This is the front half of a reception robot's torso skin. Dimensions are from the robot's axis and the floor.

- Cover from 203 mm up to the neck; meet the rear shell in the plane through the axis. The styled surface is 208 mm in half width at the foot, 118 at 500 and 159 at 840.
- Leave open a lidar slot up to 214 mm, running forward from round ends of 11 mm radius centred 33 mm ahead of the axis.
- Fix to frame brackets by screws from behind at x ±40: 105 mm ahead at height 372, and 88 ahead at 562 and 805.
- Clear 80 mm shoulder hubs at 800 and a 77 mm neck.
- Seat an 86 x 20 x 2 mm upright camera window at 619, and seal to an 80 mm speaker gasket, 95 mm ahead at 764.
- Take black trim panels that reach 2 mm below the styled surface, screwed from behind.
- Hold up the slot roof's front edge at 217 mm.
- Power boards inside: IEC 62368-1. 1,000 a year.

So many seats on one curved skin call for moulding, in flame-retardant ABS with a 3 mm wall. The shell draws straight forward, and its surface has 1.5 degrees of draft where it meets the seam.

The trim lies in recesses 2.2 mm deep: 2 mm of panel and 0.2 for tape. Behind them the wall steps inward and keeps 2.2 mm. Six sunk wells take the panels' bosses, which are screwed from inside.

Six bosses, cored for 2.9 mm thread-forming screws, reach back to the brackets. The cores of the lower four run right down to the white 3 mm wall, 26 mm deep at 562 and 22 mm at 372. The screws need far less, but cores that stopped at 20 mm would leave about 6 mm of solid boss at 562, nearly 7 mm thick, and the wall in front of it would show a sink mark. A 72 mm duct meets the speaker's gasket. The window drops into a framed opening with a 2.5 mm ledge.

Eight ribs along the rim reach into the rear shell and keep the seam flush. The ledge under the slot roof has a ramp at its tip, which lifts the roof's edge as the shell is pushed on. The hub and neck openings leave 1 mm all round.

The part in FreeCAD (millimetres):

```python
"""Front shell."""

import FreeCAD as App
import Part
from FreeCAD import Vector
import math

X = Vector(1, 0, 0)
Y = Vector(0, 1, 0)
LEFT, RIGHT = SIDES = (1, -1)  # the robot's left is +x
FRONT, REAR = -1, 1
THROUGH = 500
CLEAR = {3: 3.4, 4: 4.5, 5: 5.5, 6: 6.6, 8: 9}  # ISO 273 medium
WALL = 3
THIN_WALL = 2.5
DRAFT, BOSS_DRAFT = 1.5, 0.6
SEAM = 0.15  # each rim stands back from the parting by this
FIT = 0.3
RIB = 1.6
BOSS_D, PILOT_D = 6.2, 2.3  # for 2.9 thread-forming screws
WELL_WALL, WELL_FLOOR = 1.6, 2
WELL_BORE = {3: 6.6, 4: 10}  # by screw size
BODY_ROWS = [(45, 230, 230, 230, 2.2), (100, 227, 227, 227, 2.2), (156, 219, 218, 218, 2.2), (205, 208, 206, 205, 2.2), (254, 191, 187, 183, 2.2),
             (312, 162, 160, 150, 2.2), (371, 135, 135, 121, 2.2), (429, 122, 123, 108, 2.25), (500, 118, 120, 104, 2.35), (575, 122, 121, 104, 2.45),
             (650, 131, 121, 104, 2.55), (720, 142, 117, 103, 2.7), (780, 153, 111, 100, 2.8), (825, 159, 104, 94, 2.85), (855, 159, 97, 87, 2.85),
             (880, 151, 86, 77, 2.8), (901, 133, 71, 64, 2.7), (916, 103, 55, 51, 2.5), (924, 70, 45, 44, 2.3), (930, 46, 39, 39, 2.1), (936, 32, 32, 32, 2)]
BACK_FULLNESS_SHARE = 0.5  # the back grows fuller toward the shoulders by this share of the front
BASE_R, BASE_FULLNESS = BODY_ROWS[0][1], BODY_ROWS[0][4]
SLOT_Z, SLOT_H, SLOT_END = 203, 22, -33  # lidar slot: middle, height, centre of its round ends
PANEL, RECESS, RECESS_FLOOR = 2, 2.2, 2.2  # how deep the black panels and their recesses reach, and the wall behind them
COLLAR_EDGE = [(0, 836), (17, 838), (32, 846), (43, 857), (52, 873), (60, 898), (65, 922), (68, 945)]
CHEST_EDGE = [(0, 676), (34, 680), (57, 690), (73, 706), (87, 730), (100, 761), (118, 821), (135, 890), (147, 945)]
BIB_EDGE = [(0, 468), (25, 470), (48, 480), (68, 500), (81, 521), (96, 560), (108, 600), (125, 678), (141, 760), (156, 853)]
BACK_BIB_EDGE = [*BIB_EDGE[:6], (106, 600), (120, 678), (132, 760), (145, 853)]  # leaves the band its width beside the shoulder
BAND_EDGE = [(0, 382), (36, 386), (62, 396), (84, 411), (99, 430), (108, 452), (112, 473), (114, 497)]
BACK_BAND_EDGE = [(0, 382), (33, 386), (56, 396), (76, 411), (89, 430), (97, 452), (101, 473), (103, BAND_EDGE[-1][1])]  # clear of the flank, so that it ends in no feather edge
GRILLE_Z = 764
SPEAKER_DUCT_D, SPEAKER_DUCT_Y = 72, -95
WINDOW_Z, WINDOW, WINDOW_SEAT, WINDOW_LEDGE = 619, (86, 20), -119, 2.5
NECK_D, HUB_D, MOVING_GAP = 77, 80, 1
SHOULDER_Z = 800
CHEST_SCREWS, BAND_SCREWS = [(48, 712, -104, 89), (80, 830, -87, 75)], [(48, 432, -105, 90)]  # x, z, y in front and behind
SEAM_RIBS, SEAM_RIB_STAGGER = (235, 325, 425, 872), 5
ROOF_Z = SLOT_Z + SLOT_H / 2
ROOF_BAY_H = 3
LEDGE_W, LEDGE_Y, LEDGE_RAMP = 80, -188, (4, 1.5)  # the roof's front lies on this ledge of the front shell
FLANGE_HOLES = (372, 570, 665)
CHEST_Y = -88
WAIST_Y = -105
FRONT_SCREWS = [Vector(s * 40, y, z) for y, z in ((WAIST_Y, FLANGE_HOLES[0]), (CHEST_Y, 562), (CHEST_Y, 805)) for s in SIDES]


def faired(rows, gaps):
    """A curve of even curvature through rows that lie these gaps apart: gives the row at any distance, and the rows' own distances."""
    rates = [[(q - p) / h for p, q in zip(a, b)] for a, b, h in zip(rows, rows[1:], gaps)]
    slopes = [*rates, rates[-1]]
    for _ in range(30):
        for k in range(len(rows)):
            near = [(j, min(j, k)) for j in (k - 1, k + 1) if 0 <= j < len(rows)]
            slopes[k] = [sum((3 * rates[g][i] - slopes[j][i]) / gaps[g] for j, g in near) / sum(2 / gaps[g] for _, g in near) for i in range(len(rows[0]))]
    run = [0]
    for gap in gaps:
        run.append(run[-1] + gap)

    def row(s):
        k = min(max(sum(r <= s for r in run) - 1, 0), len(gaps) - 1)
        h, t = gaps[k], (s - run[k]) / gaps[k]
        return [(1 + 2 * t) * (1 - t) ** 2 * a + t * (1 - t) ** 2 * h * p + t * t * (3 - 2 * t) * b + t * t * (t - 1) * h * q
                for a, b, p, q in zip(rows[k], rows[k + 1], slopes[k], slopes[k + 1])]
    return row, run


def spline(points, parameters=None):
    curve = Part.BSplineCurve()
    if parameters:
        curve.interpolate(Points=points, Parameters=parameters)
    else:
        curve.interpolate(Points=points)
    return curve.toShape()


def sculpt(rows, depth, draft, around):
    """A loft along z through rows (z, x0, x1, size to -y and to +y, fullness to -y and to +y), this depth under their surface, with draft at the parting y = 0."""
    row, run = faired(rows, [math.hypot(b[0] - a[0], (b[2] - b[1] - a[2] + a[1]) / 2) for a, b in zip(rows, rows[1:])])

    def point(s, turn, side):
        z, x0, x1, *halves = row(s)
        size, n = halves[side > 0::2]
        r = side * (abs(math.cos(turn)) ** n + abs(math.sin(turn)) ** n) ** (-1 / n)
        return Vector((x0 + x1 + (x1 - x0) * r * math.cos(turn)) / 2, size * r * math.sin(turn), z)

    def sunk(s, turn, side):
        p = point(s, turn, side)
        out = (point(s, turn + 0.001, side) - point(s, turn - 0.001, side)).cross(point(s + 0.1, turn, side) - point(s - 0.1, turn, side))
        out.normalize()
        return p - out * (depth + taper(abs(p.y), draft) * math.exp(-abs(p.y) / 30))

    parameters = [float(k) for k in range(around + 1)]
    sections = []
    for s in sorted([*run, *((a + b) / 2 for a, b in zip(run, run[1:]))]):
        halves = [[sunk(s, math.pi * k / around, side) for k in range(around + 1)] for side in SIDES]
        halves[1][0], halves[1][-1] = halves[0][-1], halves[0][0]
        if s in (0, run[-1]):
            halves = [[Vector(p.x, p.y, halves[0][0].z) for p in half] for half in halves]
        sections.append(Part.Wire([spline(half, parameters) for half in halves]))
    return Part.makeLoft(sections, True, False, False, 8)


skins = {}  # by depth


def body_skin(depth=0):
    if depth not in skins:
        rows = [(z, -a, a, front, back, n, BASE_FULLNESS + (n - BASE_FULLNESS) * BACK_FULLNESS_SHARE) for z, a, front, back, n in BODY_ROWS]
        skins[depth] = sculpt(rows, depth, DRAFT, 20)
    return skins[depth]


def on_skin(skin, start, way):
    """Where a line from inside leaves the skin."""
    line = Part.makeLine(start, start + way * THROUGH)
    return max((v.Point for v in skin.common(line).Vertexes), key=way.dot)


def taper(length, angle=DRAFT):
    return length * math.tan(math.radians(angle))


def block(x=(-THROUGH, THROUGH), y=(-THROUGH, THROUGH), z=(-THROUGH, 3 * THROUGH)):
    """A box between these limits."""
    return Part.makeBox(*(abs(b - a) for a, b in (x, y, z)), Vector(min(x), min(y), min(z)))


def rod(d, z0, z1):
    return Part.makeCylinder(d / 2, z1 - z0, Vector(0, 0, z0))


def peg(at, way, d, length, draft=0.0):
    """A pin from a point along a direction; with draft it grows on its way."""
    if draft:
        return Part.makeCone(d / 2, d / 2 + taper(length, draft), length, at, way)
    return Part.makeCylinder(d / 2, length, at, way)


def rib(at, way, length, height, root=RIB):
    """A drafted rib that grows from a point along y or -y, its length along x."""
    x, z, draft = length / 2, root / 2, taper(height, BOSS_DRAFT)
    wedge = Part.makeWedge(-x, 0, -z, -z + draft, -x + draft, x, height, z, z - draft, x - draft)
    wedge.Placement = App.Placement(at, App.Rotation(Y, way))
    return wedge


def slot(a, b, d, way):
    """A slot between the centres of its round ends, extruded along way."""
    along = (b - a).normalize() * (d / 2)
    out = way.cross(along).normalize() * (d / 2)
    outline = Part.Wire([Part.makeLine(a + out, b + out), Part.Arc(b + out, b + along, b - out).toShape(),
                         Part.makeLine(b - out, a - out), Part.Arc(a - out, a - along, a + out).toShape()])
    return Part.Face(outline).extrude(way)


def well(seat, way, size, length):
    """A sunk screw seat that opens along way: its body, and the two bores in it."""
    return (peg(seat, way, WELL_BORE[size] + 2 * WELL_WALL, length, BOSS_DRAFT),
            [peg(seat + way * WELL_FLOOR, way, WELL_BORE[size], length, BOSS_DRAFT), peg(seat - way, way, CLEAR[size], WELL_FLOOR + 2)])


def pilot(seat, way, depth):
    """The cored hole of a screw boss."""
    return peg(seat - way, way, PILOT_D + 0.1, depth + 1, -BOSS_DRAFT)


def u_curve(half, outward, longer):
    """Points along a panel's U-shaped edge from its right half, moved outward, and made longer at its ends."""
    edge = spline([Vector(-x, 0, z) for x, z in half[:0:-1]] + [Vector(x, 0, z) for x, z in half])
    points = []
    for k in range(41):
        u = edge.Curve.parameterAtDistance(edge.Length * k / 40, edge.FirstParameter)
        along = edge.tangentAt(u)
        points.append(edge.valueAt(u) + Y.cross(along) * outward + along * {0: -longer, 40: longer}.get(k, 0))
    return points


def drawn_through(edges, side):
    """An outline in the front view, drawn through the front or the back of the body."""
    return Part.Face(Part.Wire(edges)).translated(Y * (-side * WALL)).extrude(Y * (side * BASE_R))


def chest_prism(side, grow=0.0):
    """The chest panel: between the collar and the bib."""
    upper, lower = u_curve(COLLAR_EDGE, -grow, 0), u_curve(CHEST_EDGE, grow, 0)
    return drawn_through([spline(upper), Part.makeLine(upper[-1], lower[-1]), spline(lower), Part.makeLine(lower[0], upper[0])], side)


def band_prism(side, grow=0.0):
    """The U band: from its lower edge on it takes in the whole flank, up to the arm's root."""
    upper, lower = (BIB_EDGE, BAND_EDGE) if side == FRONT else (BACK_BIB_EDGE, BACK_BAND_EDGE)
    upper, lower = u_curve(upper, -grow, grow), u_curve(lower, grow, -grow)

    def flank(a, b, s):
        return Part.makePolygon([a, Vector(s * BASE_R, 0, a.z), Vector(s * BASE_R, 0, b.z), b]).Edges

    return drawn_through([spline(upper), *flank(upper[-1], lower[-1], LEFT), spline(lower), *flank(lower[0], upper[0], RIGHT)], side)


def panel_seats(side, screws=CHEST_SCREWS + BAND_SCREWS, under=0):
    """Where the panels' bosses stand on a body shell."""
    return [Vector(s * x, ys[side == REAR] - side * under, z) for x, z, *ys in screws for s in SIDES]


def lidar_slot():
    return slot(Vector(-THROUGH, SLOT_END - BASE_R, SLOT_Z), Vector(-THROUGH, SLOT_END, SLOT_Z), SLOT_H, X * (2 * THROUGH))


def body_half(side):
    return block(y=(side * SEAM, side * THROUGH), z=(SLOT_Z, 2 * THROUGH))


def shoulder_opening():
    return peg(Vector(-BASE_R, 0, SHOULDER_Z), X, HUB_D + 2 * MOVING_GAP, 2 * BASE_R)


def seam_ribs(side):
    """Ribs along the rim whose tips reach into the other shell and keep the seam flush."""
    ribs = []
    for z in SEAM_RIBS:
        z += side * SEAM_RIB_STAGGER
        rim = on_skin(body_skin(WALL), Vector(0, side, z), X).x
        root = abs(on_skin(body_skin(WALL / 2), Vector(rim - 6, 0, z), Y * side).y) + 4
        for s in SIDES:
            ribs.append(rib(Vector(s * rim, side * root, z), Y * -side, 12, root + 4, RIB + taper(root, BOSS_DRAFT)))
    return ribs


def body_shell(side, inside, holes):
    """Half of the body with the recesses for its two panels; inside: what stands on its wall; holes: what is cored."""
    wells = [well(seat, Y * side, 3, 20) for seat in panel_seats(side, under=WELL_FLOOR)]
    ribs = seam_ribs(side)
    flank_x, flank_z = BAND_EDGE[-3]

    recesses = chest_prism(side).fuse(band_prism(side)).cut(body_skin(RECESS))

    floors = [band_prism(side, WALL)]
    if side == FRONT:
        floors += [block(x=(s * flank_x, s * THROUGH), y=(-side, side * BASE_R / 2), z=(flank_z, BAND_EDGE[-1][1])) for s in SIDES]
    floors = chest_prism(side, WALL).fuse(floors).cut(body_skin(RECESS + RECESS_FLOOR))

    room = body_skin(WALL).cut(floors)
    room = room.cut([*inside, *ribs, *(body for body, _ in wells)])

    tips = Part.makeCompound(ribs).common(block(y=(side * SEAM, -side * THROUGH)))
    tips = tips.common(body_skin(WALL + FIT))

    shell = body_skin().common(body_half(side))
    shell = shell.cut(recesses).cut(room)
    shell = shell.fuse(tips.Solids)
    shell = shell.cut([rod(NECK_D + 2 * MOVING_GAP, SHOULDER_Z + HUB_D, 2 * THROUGH), shoulder_opening()])
    shell = shell.cut([*holes, *(bore for _, bores in wells for bore in bores)])
    return shell.removeSplitter()


def window_prism(grow, y0, y1):
    reach = (WINDOW[0] - WINDOW[1]) / 2
    return slot(Vector(0, y0, WINDOW_Z - reach), Vector(0, y0, WINDOW_Z + reach), WINDOW[1] + 2 * grow, Y * (y1 - y0))


def roof_ledge():
    """Its ramp lifts the slot's roof as the front shell goes on."""
    top, (run, rise), root = ROOF_Z + ROOF_BAY_H, LEDGE_RAMP, LEDGE_Y - 13
    draft = taper(LEDGE_Y - root, BOSS_DRAFT)
    profile = [(root, top - THIN_WALL), (LEDGE_Y, top - THIN_WALL + draft), (LEDGE_Y, top - rise), (LEDGE_Y - run, top - draft), (root, top)]
    outline = Part.makePolygon([Vector(-LEDGE_W, y, z) for y, z in profile + profile[:1]])
    ledge = Part.Face(outline).extrude(X * (2 * LEDGE_W))
    return ledge.common(rib(Vector(0, root - 1, top), Y, LEDGE_W, LEDGE_Y - root + 2, SLOT_H))


duct = Vector(0, SPEAKER_DUCT_Y, GRILLE_Z)
inside = [peg(seat, -Y, BOSS_D, 45, BOSS_DRAFT) for seat in FRONT_SCREWS]
inside += [peg(duct, -Y, SPEAKER_DUCT_D + 2 * PANEL, 30, DRAFT), window_prism(PANEL, WINDOW_SEAT + WALL, -BASE_R), roof_ledge()]
walls = [WALL] * 4 + [RECESS + RECESS_FLOOR] * 2  # in front of each screw boss; the top pair stands behind the chest panel
holes = [pilot(seat, -Y, seat.y - on_skin(body_skin(wall), seat, -Y).y) for seat, wall in zip(FRONT_SCREWS, walls)]  # down to the wall: a solid root would sink
holes += [lidar_slot(), peg(duct + Y, -Y, SPEAKER_DUCT_D, 30, DRAFT), window_prism(SEAM, WINDOW_SEAT, -BASE_R), window_prism(-WINDOW_LEDGE, CHEST_Y, -BASE_R)]

result = body_shell(FRONT, inside, holes)
Part.show(result)
```
